This part closes the front of a crawling robot's air-driven body and carries its front foot and circuit board. Datum: the nose's rear face, on the axis.

- Body: 22 mm across, starting 1.05 mm behind. Its three air rooms lie between diameters 7 and 18.4, with 2 mm webs, one pointing down. At 50 kPa they push with 9.6 N.
- Suction cup: 8 mm ahead, lip 15 mm below the axis, its plane falling 3 degrees rearward. Neck 13 mm, shoulder 5.5 mm above the lip, stem 6 × 3 mm. It pulls with 6 N.
- Board: 0.8 mm thick, top on a plane through 6.5 mm above the datum, falling 40 degrees forward. Half width 8.4 mm from 3.6 to 12.6 mm down the slope, narrowing to 5.8 at 17. A cap covers it.
- Through the body's centre come a 2 mm air tube for the cup, two wires and a stop cord; anchor wires and cord. A sensor lead rises 4.2 mm right of the cup's centre.

50 a year.

Everything soft here is bonded or gripped, so the plug is silicone too, but at 50 Shore A, firm enough to hold a board and a foot.

Three spigots enter the air rooms by 4 mm with a 0.1 mm glue line. They give about 350 mm² of bond, so 9.6 N is only 0.027 MPa. A 6 mm pocket, 2.5 mm deep, faces the body. Filled with silicone paste, it anchors cord and wires; a keyhole in its 1.5 mm floor passes tube and wires.

The top is cut on the board's slope. The board's recess is 0.2 mm small on each side, so it grips without screws, and a 0.5 mm ledge carries the rim. Below it a 4 mm wide well lets the tube turn down into the 6.2 mm stem socket. A 1.4 mm hole takes the sensor lead.

It is moulded in two halves, with slides for spigots, socket and board seat. The last two strip off, which silicone allows.

The model, in CadQuery:

```python
"""Front plug."""

import math
import cadquery as cq

NOSE_X = 20  # rear face of the nose: origin of the front pieces
COLLAR_X = 75  # the like face of the plug at the body's other end
FRONT_H, TILT = 15, 3
GLUE = 0.1  # bond line
GRIP = 0.2  # by which silicone is drawn into what it grips, a side: twice what a mould strays
BODY_D = 22
ROOT_D = 20.4
BORE_D = 18.4
RIB_PITCH = 2.3
RIBS = 23
BODY_L = RIBS * RIB_PITCH
NECK_L = (COLLAR_X - NOSE_X - BODY_L) / 2  # on each plug
WEBS, WEB_T = 3, 2  # one points down, so one chamber lies along the back and two along the belly
DUCT_D, DUCT_WALL = 5, 1
SPIGOT_L = 4
POTTING_D = 6
POTTING_L = 2.5
POTTING_R = 1.6
DAM_T, DAM_HOLE_D, DAM_SLOT_W = 1.5, 2.3, 1.3  # the pocket's floor, with a keyhole for foot tube and link wires
LEAD_IN = 0.4
CUP_NECK_D = 13
CUP_H = 5.5
STEM_D, STEM_L = 6, 3
SEAT_RELIEF_D = 13.4  # round the front cup's neck
FRONT_CUP_X = -8
SURFACE = dict(
    xDir=(math.cos(math.radians(TILT)), 0, -math.sin(math.radians(TILT))),
    normal=(math.sin(math.radians(TILT)), 0, math.cos(math.radians(TILT))),
)
FRONT_FOOT = cq.Plane((FRONT_CUP_X, 0, -FRONT_H), **SURFACE)  # plane of the cup's lip, in the plug's coordinates
COIL_LEAD_Y = 4.2
TUBE_D = 2
NOSE_ROWS = [
    (-17.7, 5.2, -5.6, -2.2, -3.9, 2.4, 2.2, 0),
    (-16.5, 6.8, -6.4, 0.2, -3.1, 2.4, 2.2, 0),
    (-14, 8.5, -7.3, 4.2, -1.9, 2.4, 2.2, 0),
    (-11, 9.8, -8.4, 7.5, -1, 2.4, 2.1, 0),
    (-7, 10.7, -9.8, 9.8, -0.3, 2.2, 2, 0),
    (-2, 11, -11, 11, 0, 2, 2, 0),
]
RING_L = -NOSE_ROWS[-1][0]
SLOPE, SLOPE_Z = 40, 6.5  # the seam between front plug and nose cap, which lets the board in, and its height at the nose's rear face
SLOPE_PLANE = cq.Plane(
    (0, 0, SLOPE_Z),
    xDir=(math.cos(math.radians(SLOPE)), 0, math.sin(math.radians(SLOPE))),
    normal=(-math.sin(math.radians(SLOPE)), 0, math.cos(math.radians(SLOPE))),
)
BOARD_T = 0.8
MAIN_OUTLINE = [(-3.6, 8.4), (-12.6, 8.4), (-17, 5.8)]  # half of the main board, on the slope
MAIN_LEDGE, MAIN_ROOM = 0.7, 1.2
WIRE_HOLE_D = 1.4


def rod(a, b, d):
    """A round bar, or the tool for a hole, from a to b."""
    a, b = cq.Vector(a), cq.Vector(b)
    return cq.Workplane(obj=cq.Solid.makeCylinder(d / 2, (b - a).Length, a, b - a))


def along_x(x0, x1, place, d):
    return rod((x0, *place), (x1, *place), d)


def above_plane(plane, offset=0):
    """A block that fills the space above a plane."""
    return cq.Workplane(plane).workplane(offset=offset).rect(100, 100).extrude(100)


def section(row):
    """The outline of one row."""
    x, half, z0, z1, mid, below, above, lean = row

    def flank(side):
        points = []
        for k in range(13):
            c, s = math.sin(k * math.pi / 12), -math.cos(k * math.pi / 12)
            n, high = (above, z1 - mid) if s > 0 else (below, mid - z0)
            r = (abs(c) ** n + abs(s) ** n) ** (-1 / n)
            z = mid + high * s * r
            points.append(cq.Vector(x + lean * z, side * half * c * r, z))
        step = half * math.pi / 12
        return cq.Edge.makeSpline(
            points,
            tangents=[cq.Vector(0, side * step, 0), cq.Vector(0, -side * step, 0)],
            parameters=list(range(13)),
            scale=False,
        )

    return cq.Wire.assembleEdges([flank(1), flank(-1)])


def spread(rows, count):
    """The rows at even steps, on curves that never overshoot them."""
    steps = [math.hypot(b[0] - a[0], max(abs(v - u) for u, v in zip(a[1:4], b[1:4]))) for a, b in zip(rows, rows[1:])]
    rates = [[(v - u) / h for u, v in zip(a, b)] for a, b, h in zip(rows, rows[1:], steps)]
    slopes = [rates[0], *([2 * p * q / (p + q) if p * q > 0 else 0 for p, q in zip(a, b)] for a, b in zip(rates, rates[1:])), rates[-1]]
    out = []
    for i in range(count):
        s, k = i * sum(steps) / (count - 1), 0
        while k < len(steps) - 1 and s > steps[k]:
            s, k = s - steps[k], k + 1
        t, h = s / steps[k], steps[k]
        out.append([(1 + 2 * t) * (1 - t) ** 2 * a + t * (1 - t) ** 2 * h * p + t * t * (3 - 2 * t) * b + t * t * (t - 1) * h * q for a, b, p, q in zip(rows[k], rows[k + 1], slopes[k], slopes[k + 1])])
    return out


def flowing(rows, count):
    """A smooth solid through the rows."""
    return cq.Workplane(obj=cq.Solid.makeLoft([section(row) for row in spread(rows, count)]))


def spigot():
    """What enters one air chamber between two webs, round the duct."""
    outer, inner = BORE_D / 2 - GLUE, DUCT_D / 2 + DUCT_WALL + GLUE

    def spot(r, side):
        sweep = math.pi / WEBS - math.asin((WEB_T / 2 + GLUE) / r)
        angle = -math.pi / 2 + math.pi / WEBS + side * sweep
        return r * math.cos(angle), r * math.sin(angle)

    return (
        cq.Workplane("YZ")
        .moveTo(*spot(inner, -1))
        .lineTo(*spot(outer, -1))
        .threePointArc(spot(outer, 0), spot(outer, 1))
        .lineTo(*spot(inner, 1))
        .threePointArc(spot(inner, 0), spot(inner, -1))
        .close()
        .extrude(NECK_L + SPIGOT_L)
        .edges("|X")
        .fillet(0.8 - GLUE)
        .faces(">X")
        .edges()
        .chamfer(LEAD_IN)
    )


def spigots():
    """The neck and the three spigots with which a plug enters the body, from x = 0."""
    end = cq.Workplane("YZ").circle(ROOT_D / 2).extrude(NECK_L)
    one = spigot()
    for i in range(WEBS):
        end = end.union(one.rotate((0, 0, 0), (1, 0, 0), i * 360 / WEBS))
    return end


def potting_pocket():
    """In a plug's inner face, with the keyhole through its floor."""
    floor = NECK_L - POTTING_L
    keyhole = cq.Workplane("YZ", origin=(floor, 0, 0))
    return (
        along_x(floor, NECK_L + 1, (0, 0), POTTING_D)
        .union(keyhole.circle(DAM_HOLE_D / 2).extrude(-(DAM_T + 0.2)))
        .union(
            keyhole.center(0, POTTING_R / 2)
            .slot2D(POTTING_R + DAM_SLOT_W, DAM_SLOT_W, 90)
            .extrude(-(DAM_T + 0.2))
        )
    )


def upright(foot, z0, z1, d):
    """A bar that stands square on a lip's plane."""
    return rod(foot.toWorldCoords((0, 0, z0)), foot.toWorldCoords((0, 0, z1)), d)


def cored(foot, z0, z1, d, y=0):
    """A bar through a cup's seat, from z0 to z1 above it. It is square to the body's axis, as the mould's slide runs."""
    seat = foot.toWorldCoords((0, y, CUP_H))
    return rod(seat + cq.Vector(0, 0, z0), seat + cq.Vector(0, 0, z1), d)


def under_seat(foot, d, depth):
    return cored(foot, -depth, 1, d).cut(above_plane(foot, CUP_H))


def stem_socket(foot):
    return upright(foot, CUP_H - 1, CUP_H + STEM_L, STEM_D + 2 * GLUE)


def main_board(grow, height):
    """The main board's outline, grown and extruded from the board's lower face."""
    return (
        cq.Workplane(SLOPE_PLANE)
        .workplane(offset=-BOARD_T)
        .polyline(MAIN_OUTLINE + [(x, -y) for x, y in reversed(MAIN_OUTLINE)])
        .close()
        .offset2D(grow)
        .extrude(height)
        .edges(cq.selectors.ParallelDirSelector(SLOPE_PLANE.zDir))
        .fillet(1 + grow)
    )


def front_plug_blank():
    return (
        flowing(NOSE_ROWS, 12)
        .union(upright(FRONT_FOOT, CUP_H - 1, CUP_H + 4.5, CUP_NECK_D))
        .cut(above_plane(SLOPE_PLANE))
        .union(along_x(-RING_L, 0, (0, 0), BODY_D + 0.04))
        .union(spigots())
        .cut(under_seat(FRONT_FOOT, SEAT_RELIEF_D, CUP_H))
    )


def board_seat():
    """Recess for the main board, room for its lower parts, and the well in which the tube turns down to the cup."""
    stem, dam = FRONT_FOOT.toWorldCoords((0, 0, CUP_H + STEM_L - 0.2)), NECK_L - POTTING_L - DAM_T
    well = (
        cq.Workplane("XZ")
        .polyline([(stem.x - 1.4, stem.z), (stem.x + 1.8, stem.z), (dam, -2), (dam, 2.4), (stem.x - 1.4, -2.4)])
        .close()
        .extrude(TUBE_D, both=True)
    )
    return (
        main_board(-MAIN_LEDGE, -MAIN_ROOM)
        .cut(above_plane(cq.Plane.named("YZ"), dam))  # its upper wall stands upright, to leave the mould
        .union(main_board(-GRIP, BOARD_T + 0.3))
        .union(well)
    )


def front_foot_core():
    """Socket for the cup's stem, and the hole for the coil's lead."""
    return stem_socket(FRONT_FOOT).union(
        cored(FRONT_FOOT, -1, FRONT_H - CUP_H - 1.6, WIRE_HOLE_D, COIL_LEAD_Y)
    )


plug = front_plug_blank().cut(board_seat()).cut(front_foot_core()).cut(potting_pocket())

result = plug
```
